- Ends the level tie tubes in a spray drone's frame, so that each tie bolts on and off with one screw at each end.
- Datum: the screw's axis, which crosses the tie's axis at a right angle.
- Tube: 20.64 diameter, 1.5 wall, starting 20 from the screw, with a 4 mm cross hole 34 from it.
- Seat: a flat ear with an M6 thread, its face 4 below the tie's axis. Measured along the tie, the ear's farthest corner lies 13.4 from the screw.
- Behind the screw, a round body begins 18 away. A fillet of 8.2 radius at its foot ends the ear's flat 10.4 from the screw.
- Load: 0.25 kN push or pull, with constant vibration.
- 720 a year; outdoors.

At 720 a year this is one of the frame's most repeated joints, so it is mostly a lathe part: turned from 6061 bar, with two flats milled and two holes drilled in a jig.

The tongue is 8 thick. With the ear's face 4 below the axis, the tie pulls through the tongue's middle. The ear holds it by one face only, so 0.25 kN still bends it with 1 N m: about 10 MPa at the hole, which 6061 bears easily. The tongue is cut from an 18 mm neck and ends 7.5 behind the screw, which leaves 4.2 mm beyond the 6.6 hole and stays well short of the round body. The fillet is nearer: at the tightest joint a corner of the tongue's underside reaches 10.3 toward it, just inside the flat. The screw's 0.3 of play can carry that corner onto the fillet, but it rises less than 0.01 there. The tongue mustn't grow longer or wider.

The 25.4 sleeve is too thick to pass over the ear, so it starts at 15, which is 1.6 mm past the ear's corner.

The socket is 21 in diameter and 24 deep, from 20 to 44. It leaves 0.18 for adhesive and a 2.2 wall. Bonded over 1,550 mm², 0.25 kN is 0.16 MPa. A 4 mm pin through sleeve and tube keeps hold if the bond ages.

The model, in CadQuery:

```python
"""Tube end."""

import cadquery as cq

SOCKET_D = 21  # leaves a bond line of 0.18 round a cage tube
LEAD_IN = 0.5
PIN_D = 4
CLEAR = {2: 2.4, 3: 3.4, 4: 4.5, 5: 5.5, 6: 6.6}
SLEEVE_D, NECK_D, TONGUE_T, TONGUE_TIP, SHOULDER, SLEEVE_FLOOR, SLEEVE_L, SLEEVE_PIN = 25.4, 18, 8, 7.5, 15, 20, 24, 14


def socket_section(start):
    """A sleeve that takes a cage tube, from the given points on."""
    r, b, mouth = SLEEVE_D / 2, SOCKET_D / 2, SLEEVE_FLOOR + SLEEVE_L
    return [*start, (r, mouth - LEAD_IN), (r - LEAD_IN, mouth), (b + LEAD_IN, mouth), (b, mouth - LEAD_IN), (b, SLEEVE_FLOOR), (0, SLEEVE_FLOOR)]


TUBE_END_SECTION = socket_section([(0, -TONGUE_TIP), (NECK_D / 2 - 1, -TONGUE_TIP), (NECK_D / 2, 1 - TONGUE_TIP), (NECK_D / 2, SHOULDER), (SLEEVE_D / 2 - 1, SHOULDER), (SLEEVE_D / 2, SHOULDER + 1)])

end = cq.Workplane("XZ").polyline(TUBE_END_SECTION).close().revolve(360, (0, 0, 0), (0, 1, 0))

# the flats of the tongue
side = (NECK_D + TONGUE_T / 2) / 2
flats = (
    cq.Workplane("XY", origin=(0, 0, -TONGUE_TIP))
    .pushPoints([(0, side), (0, -side)])
    .rect(NECK_D, NECK_D - TONGUE_T / 2)
    .extrude(TONGUE_TIP + SHOULDER)
)

# the holes through the tongue and through both walls of the sleeve
tongue_hole = cq.Workplane("XZ").circle(CLEAR[6] / 2).extrude(TONGUE_T, both=True)
sleeve_pin_hole = (
    cq.Workplane("YZ", origin=(0, 0, SLEEVE_FLOOR + SLEEVE_PIN))
    .circle(PIN_D / 2)
    .extrude(SLEEVE_D, both=True)
)

result = end.cut(flats).cut(tongue_hole).cut(sleeve_pin_hole)
```
